The plastic shell of a mobile robot needs support along its sides, between the chassis plate and the underside of its top. One bracket serves each of four places, so 1,200 are needed a year.

Positions are outward from the robot's centreline; heights are from the plate's top.
1. The shell's underside is at 59 mm. It is 3 mm thick, with two 3.8 mm holes at 166 mm out, 12 mm apart along the robot. Their screws are driven from above.
2. The plate has two M4 threads at 194 mm out, also 12 mm apart, and ends at 210 mm.
3. A wheel guard stands 19 mm from the bracket's middle, on one side along the robot.
4. An electronics tray ends at 150 mm out.
5. A bump on the shell can push the bracket's top sideways with 80 N.
6. The bracket is fixed before the shell comes on.

The upper screws lie 28 mm further in than the lower ones, so the bracket is a Z: upper flange inward, foot outward. That also leaves the foot's screws open to a driver from straight above.

It is 3 mm steel sheet, laser-cut and bent twice. The upper flange is tapped M3 and takes the shell's screws without loose nuts, which nobody could hold once the shell is on. The foot has 4.5 mm holes.

Pushed outward, it bends most at the foot's two holes, which leave 17 mm of width: 80 N x 57.5 mm = 4.6 N m on 17 x 3 mm gives 180 MPa, and S235 stands 235. Two millimetres would see over 400 MPa and bend.

A width of 26 mm holds each pair of screws and keeps 6 mm from the wheel guard. The upper flange ends at 158 mm, clear of the tray, and the foot at 202 mm, inside the plate's edge. Zinc plating protects the sheet.

CAD program (FreeCAD, mm):

```python
"""Shell bracket."""

import FreeCAD as App
import Part
from FreeCAD import Vector

SIDES = (-1, 1)  # left, right; or rear, front
SHELL_TOP = 228
SHELL_WALL = 3
TOP_SCREW_X = 166
TOP_SCREW_PITCH = 12
PLATE_T = 6
PLATE_Z = 160
PLATE_TOP = PLATE_Z + PLATE_T
SHELL_BRACKET_T = 3  # small brackets
SHELL_FOOT_X = 194


def fillet_corners(shape, corners, radius):
    """Round the edges along y whose middles are at the (x, z) corners."""
    middles = [Vector(x, 0, z) for x, z in corners]
    edges = [e for e in shape.Edges if any(e.CenterOfMass.distanceToPoint(m) < 0.01 for m in middles)]
    return shape.makeFillet(radius, edges)


CLEAR = {3: 3.4, 4: 4.5, 5: 5.5, 6: 6.6, 8: 9}
SHELL_BRACKET_W, SHELL_BRACKET_H = 26, SHELL_TOP - SHELL_WALL - PLATE_TOP

# Z-shaped outline of the sheet, with sharp bends
x_start, x_end = TOP_SCREW_X - 8, SHELL_FOOT_X + 8
x_left = TOP_SCREW_X + 13 - SHELL_BRACKET_T / 2
x_right = x_left + SHELL_BRACKET_T
z_under = SHELL_BRACKET_H - SHELL_BRACKET_T
outline = [
    (x_start, SHELL_BRACKET_H),
    (x_right, SHELL_BRACKET_H),
    (x_right, SHELL_BRACKET_T),
    (x_end, SHELL_BRACKET_T),
    (x_end, 0),
    (x_left, 0),
    (x_left, z_under),
    (x_start, z_under),
]
points = [Vector(x, -SHELL_BRACKET_W / 2, z) for x, z in outline]
profile = Part.Face(Part.makePolygon(points + points[:1]))
bracket = profile.extrude(Vector(0, SHELL_BRACKET_W, 0))

# inside, then outside of the bends
bracket = fillet_corners(bracket, [(x_left, z_under), (x_right, SHELL_BRACKET_T)], SHELL_BRACKET_T)
bracket = fillet_corners(bracket, [(x_right, SHELL_BRACKET_H), (x_left, 0)], 2 * SHELL_BRACKET_T)

for x, z, diameter in ((TOP_SCREW_X, SHELL_BRACKET_H, 3), (SHELL_FOOT_X, SHELL_BRACKET_T, CLEAR[4])):
    for s in SIDES:
        base = Vector(x, s * TOP_SCREW_PITCH / 2, z - SHELL_BRACKET_T)
        bracket = bracket.cut(Part.makeCylinder(diameter / 2, SHELL_BRACKET_T, base))

result = bracket
Part.show(result)
```
